Sixty of these are needed a year, two for each seam welder. Each closes the top of a plain bearing in which the lower welding wheel's axle idles, and feeds it conductive grease daily through an M6 nipple. From the axle's axis: the copper-alloy journal is 44.94 mm across, and the cap stands on a pedestal 26 mm wide and 120 mm long whose top face lies level with the axis. The pedestal has two M8 threads, 49 mm to each side and 20 mm deep, for screws with 16 mm washers. The 7.85 kN squeeze presses the axle down into the pedestal, so the cap only keeps it from lifting out. Sheets pass 100 mm above the axis, or 80 mm once the wheel is worn, and the nipple stands 15 mm above its seat. Flood water splashes the whole area.

This cap carries almost no load, but it has to hold grease round a turning copper-alloy journal in spray. Phosphor bronze runs well on the journal and doesn't rust. At sixty a year it is milled from solid, without a pattern.

- The 45 mm half bore leaves 0.06 mm on the diameter for grease.
- The crown has a 38 mm radius, 15.5 mm thick over the journal. That gives the nipple's 8 mm of thread a full wall, with a drilling on through to the bore. The nipple's tip ends 52 mm above the axis, 28 mm below the sheets even with a worn wheel.
- The ears are 18 mm high and cover the pedestal's 26 x 120 mm. Their 9 mm holes take the M8 screws.
- A 7 mm radius joins crown and ears. It leaves room for the cutter and ends 3.6 mm short of the washers, so they lie flat.

CAD program (CadQuery, mm):

```python
"""Axle cap."""

import cadquery as cq

CLEAR = {3: 3.4, 4: 4.5, 5: 5.5, 6: 6.6, 8: 9, 10: 11, 12: 13.5}
PITCH = {3: 0.5, 4: 0.7, 5: 0.8, 6: 1, 8: 1.25, 10: 1.5, 12: 1.75, 16: 2, 20: 1.5, 24: 2, 32: 1.5}
NIPPLE_FACE_D = 14
NIPPLE_THREAD_L = 8
TROUGH_W = 84
AXLE_D = 45
WHEEL_ROOM = 32
AXLE_CAP_R = 38
AXLE_CAP_L = 120
AXLE_CAP_EAR = 18
AXLE_CAP_PITCH = 98
AXLE_CAP_W = (TROUGH_W - WHEEL_ROOM) / 2


def tap_drill(d):
    return round(d - PITCH[d] + 0.01, 1)


def nipple_seat(body, z, wall):
    """A spot face, and a thread whose core hole goes through the wall."""
    face = cq.Workplane("XY", origin=(0, 0, z))
    return (
        body.cut(face.circle(NIPPLE_FACE_D / 2).extrude(4))
        .cut(face.circle(tap_drill(6) / 2).extrude(-wall))
        .cut(face.circle(6 / 2).extrude(-NIPPLE_THREAD_L))
    )


side = cq.Workplane("YZ", origin=(-AXLE_CAP_W / 2, 0, 0))

part = (
    side.moveTo(-AXLE_CAP_R, 0)
    .threePointArc((0, AXLE_CAP_R), (AXLE_CAP_R, 0))
    .close()
    .extrude(AXLE_CAP_W)
)
part = part.union(
    cq.Workplane("XY").box(AXLE_CAP_W, AXLE_CAP_L, AXLE_CAP_EAR, centered=(True, True, False))
)
part = (
    part.edges("|X")
    .filter(lambda e: abs(e.Center().z - AXLE_CAP_EAR) < 0.01 and abs(e.Center().y) < AXLE_CAP_R)
    .fillet(7)  # room for the cutter
)
part = part.cut(side.circle(AXLE_D / 2).extrude(AXLE_CAP_W))
part = part.cut(
    cq.Workplane("XY")
    .pushPoints([(0, -AXLE_CAP_PITCH / 2), (0, AXLE_CAP_PITCH / 2)])
    .circle(CLEAR[8] / 2)
    .extrude(AXLE_CAP_EAR)
)
part = nipple_seat(part, AXLE_CAP_R - 1, AXLE_CAP_R)

result = part
```
